A drone's 46 g camera head tilts in this frame, which itself swings ±20° under a yaw motor; 600 a year, 0.9 N at full thrust, 0.014 N m from the pitch motor, cables led along it. From the crossing of the two axes (x along pitch, y aft, z up), the yaw motor's 5.04 mm boss points down from a face at z 25.5 and is 2.2 long; the pitch motor seats at x -21.5 with an 8.09 mm pilot 0.6 long, M2 threads at z ±7 and a 2.5 mm lead hole at y -6.4, and a 5 x 8 x 2.5 bearing in line with it sits at x 20.6 to 23.1. The head ends at x 19.5 on the bearing's side and sweeps a radius of 22.8; its lug (to x 21.8, y 5 to 9, z -8.2 to -6 when level) should stop it near +35° and -95°, and fixed corners at x ±5, y 7.85, z 23.2 to 25.2 should stop yaw at ±25°.

Two legs and a bar make a bridge over the head. It is milled from 6061-T6 in one outline, 10 mm wide, and anodised.

What matters most is that motor and bearing share one axis. The motor's register and the bearing's seat therefore have the same 8.1 mm diameter and are bored in one pass. The register is 0.7 deep in a 2 mm leg; the bearing's leg is 3.2 thick. The bearing has 0.1 mm of float, taken up by retaining compound once the head runs freely.

The bar's underside at z 23 clears the sweeping head by 0.2 mm, and its 2.5 mm thickness takes the yaw boss as a press fit. The 10 mm width leaves the motor's lead hole free and puts the bar's rear edge where it meets the fixed corners at 25°.

A toe on the front of the bearing's leg stops the lug at +35°, and the leg's rear face stops it just past -95°. Behind the toe the leg is cut away for the lug, which leaves 1.15 mm under the seat. Four small holes take cable ties.

The model, in OpenSCAD:

```openscad
// Yoke.

$fn = 96;
eps = 0.01;

LEAD_IN = 0.3;
MOTOR_L = 8.5;
BELL_BOSS = [5, 2.2];
TIE_HOLE = 1.2;
TIE_IN = 1.6;
LINK_T = 2;
LINK_HUB_T = 2.5;
LINK_W = 10;
LINK_SINK = 4.5;
PITCH_STOPS = [-95, 35];
YOKE_TOP = 23;
YOKE_RIGHT = [20.2, 23.4];
HEAD_LEFT = -13;
YOKE_SHOULDER = [11.8, 14.25, 10];  // centre and radius of its middle line
PITCH_X = HEAD_LEFT - MOTOR_L;
IDLE_BEARING = [5, 8, 2.5];  // its rubber seals drag 0.0005 N m
IDLE_FLOAT = 0.1;  // it floats in its seat, in line with the pitch motor, until the retaining compound has set
YOKE_BORE = IDLE_BEARING[1] + IDLE_FLOAT;  // that seat and the pitch motor's register, bored in one pass
REGISTER = 0.7;
PITCH_SCREW_R = 7;  // its screws stand 1.5 d from the register and from the leg's end
LEG_END = -10;
HEAD_SPLIT = 5;
PITCH_LUG = [21.8, -8.2, -6];  // reach, underside and top of the lug on the back

function polar(r, degrees) = [r * cos(degrees), r * sin(degrees)];

function unit(v) = v / norm(v);

// The arc that rounds corner p = [u, v, radius] between its neighbours.
function rounded(before, p, after) =
    let (
        corner = [p[0], p[1]],
        a = unit([before[0], before[1]] - corner),
        b = unit([after[0], after[1]] - corner),
        half = acos(a * b) / 2,
        centre = corner + unit(a + b) * p[2] / sin(half),
        first = corner + a * p[2] / tan(half) - centre,
        start = atan2(first[1], first[0]),
        sweep = sign(a[1] * b[0] - a[0] * b[1]) * (180 - 2 * half),
        steps = ceil(abs(sweep) * $fn / 360)
    )
    [for (i = [0 : steps]) centre + polar(p[2], start + sweep * i / steps)];

// A profile through corners [u, v, radius].
module outline(corners) {
    n = len(corners);
    polygon([for (i = [0 : n - 1])
        each rounded(corners[(i + n - 1) % n], corners[i], corners[(i + 1) % n])]);
}

// The chamfer of a hole that runs down from the level mouth.
module lead_in(d, mouth) {
    translate([0, 0, mouth - 2 * LEAD_IN])
        cylinder(h = 2 * LEAD_IN + eps, r1 = d / 2 - LEAD_IN, r2 = d / 2 + LEAD_IN + eps);
}

PITCH_SCREWS = [-PITCH_SCREW_R, PITCH_SCREW_R];

// Countersunk holes for a motor's base, up from the link's outer face at z = 0.
module motor_holes(places) {
    for (x = places) translate([x, 0, -eps]) {
        cylinder(h = LINK_T + 0.1 + eps, r = 1.1);
        cylinder(h = LINK_SINK / 2 + eps, r1 = LINK_SINK / 2 + eps, r2 = 0);
    }
}

// A tie is [[x, z], direction of its hole in x and z, side], at the link's back (side +1) or its front.

// On a link's edge, in the middle of its thickness, that share of the way from start to end.
function straight_tie(start, end, share, side) =
    let (along = end - start)
    [start + along * share, atan2(along[1], along[0]) + 90, side];

// The same on the yoke's round shoulder.
function shoulder_tie(degrees, side) =
    [[YOKE_SHOULDER[0], YOKE_SHOULDER[1]] + polar(YOKE_SHOULDER[2], degrees), degrees, side];

YOKE_MIDDLE = (YOKE_RIGHT[0] + YOKE_RIGHT[1]) / 2;
YOKE_TIES = [
    shoulder_tie(53, 1),
    straight_tie([YOKE_MIDDLE, YOKE_SHOULDER[1]], [YOKE_MIDDLE, 0], 0.05, 1),
    shoulder_tie(88, -1),
    straight_tie([-11.4, YOKE_TOP + LINK_HUB_T / 2], [PITCH_X - LINK_T / 2, 14.1], 0.5, -1)
];

module tie_holes(ties) {
    for (at = ties)
        translate([at[0][0], at[2] * (LINK_W / 2 - TIE_IN), at[0][1]])
            rotate([0, 90 - at[1], 0])
                cylinder(h = 5, d = TIE_HOLE, center = true);
}

YOKE_FOOT = -5.2;  // of the idle leg
YOKE_TOE = -10.5;  // of the toe on its front that is the upper pitch stop
TOE_Y = polar(norm([HEAD_SPLIT, PITCH_LUG[1]]), atan2(PITCH_LUG[1], HEAD_SPLIT) - PITCH_STOPS[1])[0];

// In x and z: a bar under the yaw motor, a leg to the pitch motor and a leg to the idle bearing.
module yoke_plan() {
    top = YOKE_TOP + LINK_HUB_T;
    left = PITCH_X - LINK_T;
    inner = YOKE_RIGHT[0];
    outer = YOKE_RIGHT[1];
    outline([
        [left, LEG_END, 0.8], [PITCH_X, LEG_END, 0.8],
        [PITCH_X, 13.5, 3], [-11, YOKE_TOP, 3], [inner, YOKE_TOP, 9],
        [inner, YOKE_TOE, 0.8], [outer, YOKE_TOE, 0.8],
        [outer, top, 11], [-11.8, top, 5], [left, 14.7, 5]
    ]);
}

module yoke() {
    difference() {
        rotate([90, 0, 0])
            linear_extrude(height = LINK_W, center = true)
                yoke_plan();

        // the idle leg's foot, behind the toe
        translate([YOKE_RIGHT[0] - eps, TOE_Y, YOKE_TOE - eps])
            cube([YOKE_RIGHT[1] - YOKE_RIGHT[0] + 2 * eps,
                  LINK_W / 2 - TOE_Y + eps,
                  YOKE_FOOT - YOKE_TOE + eps]);

        // the yaw motor's boss
        translate([0, 0, YOKE_TOP - eps])
            cylinder(h = LINK_HUB_T + 2 * eps, d = BELL_BOSS[0]);
        lead_in(BELL_BOSS[0], YOKE_TOP + LINK_HUB_T);

        // the pitch motor's register and the idle bearing's seat
        rotate([0, 90, 0]) {
            translate([0, 0, PITCH_X - REGISTER])
                cylinder(h = YOKE_RIGHT[1] - PITCH_X + REGISTER + eps, d = YOKE_BORE);
            lead_in(YOKE_BORE, YOKE_RIGHT[1]);
        }

        translate([PITCH_X - LINK_T, 0, 0])
            rotate([0, 90, 0])
                motor_holes(PITCH_SCREWS);

        tie_holes(YOKE_TIES);
    }
}

yoke();
```
